Please draw the pinion for a servo's 6 V motor. It runs at 16,700 rpm and passes on 4.1 mN m at stall.

Measure from the motor's front face. The shaft is 1 mm thick and ends at 3.15 mm; its last 1.7 mm carries a knurl 1.1 mm over the ridges. The motor's own boss rises to 1.2. The pinion goes on before the motor is fitted, and then has to pass through a hole that narrows to 3.97 mm.

It drives an acetal wheel with 50 teeth, module 0.3, 20° pressure angle, 15.07 mm over the tips, at 8.6 mm centres. The wheel spans 1.8 to 2.8 mm and can rise by 0.15. The reduction is 6.25:1. There is no room for a screw or a key, and the plant needs 20,000 a year.

50 teeth at 6.25:1 leave 8 for the pinion. At module 0.3 it measures 3.23 mm over the tips, so it passes the hole with room to spare.

So few teeth have thin roots, and they are therefore shifted outward by half a module. That leaves 0.49 mm of metal between the roots and the bore.

Brass C360 takes a press fit at that wall, runs well against acetal and cuts cleanly. The blank is turned and drilled from rod, then the teeth are hobbed on its bore, which keeps them true to the shaft.

The pinion is 1.7 mm long, the same as the knurl. It covers the wheel's whole face even when the wheel has risen, with 0.2 mm over. The 1 mm bore presses onto the 1.1 mm ridges and carries the torque without any other part; a 0.1 mm chamfer at its mouth starts it straight.

The part in FreeCAD (millimetres):

```python
"""Motor pinion. Pressed on the knurl of the motor's shaft; z = 0 is its end toward the motor, 1.45 mm above the motor's front face"""

from math import acos, cos, pi, radians, sin, tan

import FreeCAD as App
import Part
from FreeCAD import Vector

CENTRES = (8.6, 9.3, 9.3, 11.2)  # stage by stage from the motor to the output
PRESSURE_ANGLE = 20
MODULE = (0.3, 0.35, 0.4, 0.55)
PINION_TEETH = (8, 9, 9, 13)
PINION_SHIFT = (0.5, 0.25, 0.52, 0.5)
PINION_D = (3.23, 4.05, 4.73, 8.8)  # over the tips
WHEEL_D = (15.07, 15.8, 15.46, 15.8)
TIP_CLEARANCE = (0.25, 0.25, 0.2, 0.2)  # modules
PINION_ROUND = 0.3
BACKLASH = (0.04, 0.04, 0.04, 0.055)  # half of it on each gear
MESH_SIDE = (0, 180, 0, 0)  # where each wheel meets its pinion, in degrees from +x
MOTOR_SHAFT = 1
PINION_LENGTH, PINION_LEAD_IN = 1.7, 0.1


def toothed(z, stage, teeth, shift, tip_d, mate_d, root_round, turn):
    """An involute gear's outline at height z, with a tooth at turn degrees from +x; its round roots clear its mate's tips."""
    module, alpha, pitch = MODULE[stage], radians(PRESSURE_ANGLE), 360 / teeth
    base, tip = module * teeth / 2 * cos(alpha), tip_d / 2
    root = CENTRES[stage] - mate_d / 2 - TIP_CLEARANCE[stage] * module
    foot = root + root_round * module
    start = max(base, foot)
    involute = lambda angle: tan(angle) - angle
    at_base = (pi / 2 + 2 * shift * tan(alpha) - BACKLASH[stage] / 2 / module) / teeth + involute(alpha)
    half = lambda r: (at_base - involute(acos(min(base / r, 1)))) * 180 / pi
    point = lambda r, angle: Vector(r * cos(radians(angle)), r * sin(radians(angle)), z)
    radii = [start + (tip - start) * (k / 4) ** 1.5 for k in range(5)]
    tooth = []
    for side in (-1, 1):
        flank = Part.BSplineCurve()
        flank.interpolate([point(r, side * half(r)) for r in radii])
        tooth.append(flank.toShape())
        if start > foot:
            tooth.append(Part.LineSegment(point(foot, side * half(start)), point(start, side * half(start))).toShape())
    tooth.append(Part.Arc(point(tip, -half(tip)), point(tip, 0), point(tip, half(tip))).toShape())
    tooth.append(Part.Arc(point(foot, half(start)), point(root, pitch / 2), point(foot, pitch - half(start))).toShape())
    edges = [edge.rotated(Vector(0, 0, 0), Vector(0, 0, 1), turn + k * pitch) for k in range(teeth) for edge in tooth]
    return Part.Face(Part.Wire(Part.sortEdges(edges)[0]))


def pinion(stage, z):
    return toothed(z, stage, PINION_TEETH[stage], PINION_SHIFT[stage], PINION_D[stage], WHEEL_D[stage], PINION_ROUND, MESH_SIDE[stage] + 180 + 180 / PINION_TEETH[stage])


gear = pinion(0, 0).extrude(Vector(0, 0, PINION_LENGTH))

# Straight seat for the shaft with a chamfer at its mouth
mouth = Part.makeCone(MOTOR_SHAFT / 2 + PINION_LEAD_IN, MOTOR_SHAFT / 2, PINION_LEAD_IN)
seat = Part.makeCylinder(MOTOR_SHAFT / 2, PINION_LENGTH - PINION_LEAD_IN, Vector(0, 0, PINION_LEAD_IN))
gear = gear.cut(mouth).cut(seat)

result = gear
Part.show(result)
```
